Design the pivot that centres a monitor's base on its turntable and keeps the two together when the monitor is lifted. Heights are from the seat on the base's underside, where a tapped M5 hole runs 4 mm up; there is free room to 5.2 mm above the seat. The turntable's sheet lies from 1.0 to 2.5 mm below the seat, with an 8.2 mm hole, and turns 45 degrees each way. Under it is a recess, 16 mm wide at its roof, that opens at 4.5 mm below the seat; the desk is at 6.5 mm. Dragging the monitor across a desk puts about 100 N sideways on the pivot. It is driven from below, must not unscrew as the base turns, and is needed 60,000 times a year.

The turntable must stay free while the screw is tight, so a shoulder takes the tightening: 8 mm across and 2.7 mm long, it leaves 0.2 mm of play under the sheet. The head is 13 mm wide to overlap the hole, and only 1.5 mm high, so it ends 4.2 mm below the seat, inside the recess. A 3 mm hex socket, 2.5 mm deep, runs on into the shoulder, since the head alone is too thin for it. Above the shoulder a 4 mm relief, 0.8 mm long, lets the shoulder seat fully before the M5 thread starts. At the relief's far end 100 N x 2.55 mm gives about 40 MPa. Boron bolt steel, cold headed with the thread rolled, suits the shape and the number. Thread-locking adhesive keeps it from turning.

CAD program (CadQuery, mm):

```python
"""Swivel screw, head down. Z = 0 is the head's upper face; the seat on the base is at Z = 2.7."""

import math

import cadquery as cq

SWIVEL_HEAD = (13, 1.5)
SHOULDER = (8, 2.7)
RELIEF = (4, 0.8)
SWIVEL_L = 7.2

screw = (
    cq.Workplane("XY", origin=(0, 0, -SWIVEL_HEAD[1]))
    .circle(SWIVEL_HEAD[0] / 2)
    .extrude(SWIVEL_HEAD[1])
    .faces("<Z")
    .edges()
    .fillet(0.5)
    .faces(">Z")
    .workplane()
    .circle(SHOULDER[0] / 2)
    .extrude(SHOULDER[1])
    .faces(">Z")
    .workplane()
    .circle(RELIEF[0] / 2)
    .extrude(RELIEF[1])
    .faces(">Z")
    .workplane()
    .circle(5 / 2)
    .extrude(SWIVEL_L - SHOULDER[1] - RELIEF[1])
    .faces(">Z")
    .edges()
    .chamfer(0.4)
)

hex_socket = (
    cq.Workplane("XY", origin=(0, 0, -SWIVEL_HEAD[1]))
    .polygon(6, 2 * 1.5 / math.cos(math.pi / 6))
    .extrude(2.5)
)

result = screw.cut(hex_socket)
```
